Hot air from a mower's engine has to leave at the back, under a cover that the workshop can take off. Provide at least 150 cm² of outlet.

Datums are the machine's middle, y rearward, and z up from the ground. The cover lies between two posts whose inner faces are at ±270. It rests on four welded tabs with M6 threads, at ±246 and y 290 and 410. Their top faces lie in one plane that passes z 478 at y 440 and falls rearward by 0.35 mm per mm.

At the front stands a 38 mm cross tube, with its axis at y 228, z 598. The opening behind it must be closed up to that height, but a 5 mm aerial lead has to pass between tube and cover. At the back, the cover should shed water beyond a wall whose rear face is at y 444.

It gets rain, sun and the odd knee. 300 a year.

Two flat faces are enough: a sloping one on the tabs, and an upright one behind the cross tube. They come from a single 2 mm DC01 sheet, laser-cut, folded once by about 71° and powder coated.

The cover is 536 mm wide, which leaves 2 mm to each post. The upright face rises to z 598, the tube's middle. It stands 7 mm behind the tube, so the 5 mm lead passes freely. The slope ends at y 452, 8 mm beyond the wall, and water drips off behind it.

The air leaves through 21 slots, in three columns of seven, each 109 × 9 mm. Together they open 202 cm². Bars of 13 mm between the slots, and solid sheet between the columns, keep the panel stiff enough to lean on.

The screw holes are 8 mm for M6. Welded tabs scatter in position, and the extra play takes that up.

The model, in build123d:

```python
"""Tail cover."""

import math
from build123d import *

REAR_Y = 440
TUBE_D = 38
HOOP_Y = -550
HOOP_Z = 432
RAIL = [(176, HOOP_Y, HOOP_Z), (325, -268, 556), (245, 228, 598)]
POST_X = 270
TAIL_Z = 478
TAIL_RISE = 0.35
TAB_L = 24
SKIN = 2
CLEAR = {3: 3.4, 4: 4.5, 5: 5.5, 6: 6.6, 8: 9, 10: 11, 12: 13.5, 14: 15.5, 16: 17.5, 20: 21}


def sides_of(points):
    return list(zip(points, [*points[1:], points[0]]))


def both_ways(half):
    """A symmetric outline from its +x half."""
    return [*half, *[(-p[0], *p[1:]) for p in reversed(half)]]


def polar(r, degrees, centre=(0, 0)):
    return centre[0] + r * math.cos(math.radians(degrees)), centre[1] + r * math.sin(math.radians(degrees))


def inward(points, by):
    """An outline with each side moved in by one distance, or by one for each side."""
    by = by if isinstance(by, list) else [by] * len(points)
    points = [Vector(p) for p in points]
    normal = normal_of(points)
    ways = [normal.cross(b - a).normalized() for a, b in sides_of(points)]
    moved = []
    for k, p in enumerate(points):
        u, v, c = ways[k - 1], ways[k], ways[k - 1].dot(ways[k])
        moved.append(p + (u * (by[k - 1] - c * by[k]) + v * (by[k] - c * by[k - 1])) / (1 - c * c) if abs(c) < 0.99999 else p + v * by[k])
    return moved


def normal_of(points):
    return sum((a.cross(b) for a, b in sides_of(points)), Vector()).normalized()


def tangents(circles):
    """For circles (x, y, r) in anticlockwise order: the angle at which a taut band leaves each."""
    return [math.degrees(math.atan2(b[1] - a[1], b[0] - a[0]) - math.acos((a[2] - b[2]) / math.dist(a[:2], b[:2]))) for a, b in sides_of(circles)]


def band(circles, grow=0):
    """The face inside a taut band round circles (x, y, r); r = 0 is a corner."""
    angles, edges = tangents(circles), []
    for k, (a, b) in enumerate(sides_of(circles)):
        arc = (angles[k] - angles[k - 1]) % 360
        if a[2] + grow:
            edges.append(Edge.make_three_point_arc(*[polar(a[2] + grow, angles[k - 1] + arc * f, a) for f in (0, 0.5, 1)]))
        edges.append(Edge.make_line(polar(a[2] + grow, angles[k], a), polar(b[2] + grow, angles[k], b)))
    return Face(Wire(edges))


def folded(facets, t, outside, r=None):
    """Sheet, t thick behind a chain of flat facets, with a bend where two share a side. r: the inside radius, or one for each bend."""
    facets = [[Vector(p) for p in f] for f in facets]
    radii = r if isinstance(r, list) else [r or t] * len(facets)
    if normal_of(facets[0]).dot(Vector(outside)) < 0:
        facets[0].reverse()

    def shared(j):
        for i in range(j):
            for m, (a, b) in enumerate(sides_of(facets[i])):
                e = (b - a).normalized()
                for n, (c, d) in enumerate(sides_of(facets[j])):
                    lo, hi = sorted(((c - a).dot(e), (d - a).dot(e)))
                    if max((c - a).cross(e).length, (d - a).cross(e).length) < 1e-4 and min(hi, (b - a).length) - max(lo, 0) > 1:
                        yield i, m, n, e, (d - c).dot(e) > 0

    back, bends = [[0] * len(f) for f in facets], []
    for j in range(1, len(facets)):
        if next(shared(j))[4]:
            facets[j].reverse()
        for i, m, n, e, _ in shared(j):
            u, v = normal_of(facets[i]), normal_of(facets[j])
            reach = -radii[j - 1] - t if u.cross(v).dot(e) > 0 else radii[j - 1]
            back[i][m] = back[j][n] = abs(reach) * math.tan(math.radians(u.get_angle(v) / 2))
            bends.append((i, m, j, n, e, u, v, reach))
    flats = [inward(f, b) for f, b in zip(facets, back)]
    solids = [Solid.extrude(Face(Wire.make_polygon(f)), normal_of(f) * -t) for f in flats]
    for i, m, j, n, e, u, v, reach in bends:
        (a, b), (d, c) = sides_of(flats[i])[m], sides_of(flats[j])[n]
        rolled = abs(reach) > 8 * t  # a rolled bend's ends follow the outline
        lo, hi = (min(0, (c - a).dot(e)) - 2, max((b - a).length, (d - a).dot(e)) + 2) if rolled else (max(0, (c - a).dot(e)), min((b - a).length, (d - a).dot(e)))
        section = Face(Wire.make_polygon([a + e * lo, a + e * hi, a + e * hi - u * t, a + e * lo - u * t]))
        bend = Solid.revolve(section, u.get_angle(v), Axis(a + u * reach, u.cross(v)))
        for p, q, way in ((a, c, e), (b, d, -e)) if rolled else ():
            cut = (q - p).cross(u + v)
            bend = bend.split(Plane(p, z_dir=cut * cut.dot(way)))
        solids.append(bend)
    return solids[0].fuse(*solids[1:]).clean()


def channel(profile, x0, x1, t, outside, r=None):
    """Sheet folded to a profile of (y, z) points, from x0 to x1."""
    return folded([[(x0, *a), (x1, *a), (x1, *b), (x0, *b)] for a, b in zip(profile, profile[1:])], t, outside, r)


def pierce(plane, places, d, deep=20):
    """Holes through the sheet that lies at a plane."""
    cut_out(plane, [Pos(*p) * Face(Wire.make_circle(d / 2)) for p in places], deep)


def cut_out(plane, faces, deep=20):
    extrude([plane.offset(-deep) * f for f in faces], amount=2 * deep, dir=plane.z_dir, clean=len(faces) < 20, mode=Mode.SUBTRACT)


def slot(a, b, w):
    return band([(*a, w / 2), (*b, w / 2)])


def slope(point, across, along):
    """The plane through a point that rises by these ratios along x and y."""
    return Plane(point, x_dir=(1, 0, across), z_dir=(-across, -along, 1))


def onto(plane, x, y=None, z=None):
    """The point of a plane at x and y, or at x and z."""
    o, n = plane.origin, plane.z_dir
    if z is None:
        return Vector(x, y, o.Z - (n.X * (x - o.X) + n.Y * (y - o.Y)) / n.Z)
    return Vector(x, o.Y - (n.X * (x - o.X) + n.Z * (z - o.Z)) / n.Y, z)


def local(plane, points):
    """Plan points (x, y) in a sloping plane's own coordinates."""
    return [tuple(plane.to_local_coords(onto(plane, *p)))[:2] for p in points]


TAIL_PLANE = slope((0, REAR_Y, TAIL_Z), 0, -TAIL_RISE)  # the tail cover's underside
TAIL_SCREWS = local(TAIL_PLANE, [(POST_X - TAB_L, 290), (POST_X - TAB_L, 410)])

y, plane = RAIL[2][1] + TUBE_D / 2 + SKIN + 7, TAIL_PLANE.offset(SKIN)  # the aerial's lead passes behind the cross tube
profile = [(y, RAIL[2][2]), (y, onto(plane, 0, y).Z), (REAR_Y + 12, onto(plane, 0, REAR_Y + 12).Z)]
with BuildPart() as cover:
    add(channel(profile, 2 - POST_X, POST_X - 2, SKIN, (0, 1, 0)))
    pierce(TAIL_PLANE, both_ways(TAIL_SCREWS), CLEAR[6] + 1.4, 4)
    cut_out(TAIL_PLANE, [slot((x - 50, -v), (x + 50, -v), 9) for x in (-130, 0, 130) for v in range(30, 170, 22)], 4)  # the engine's cooling air leaves here

result = cover.part
```
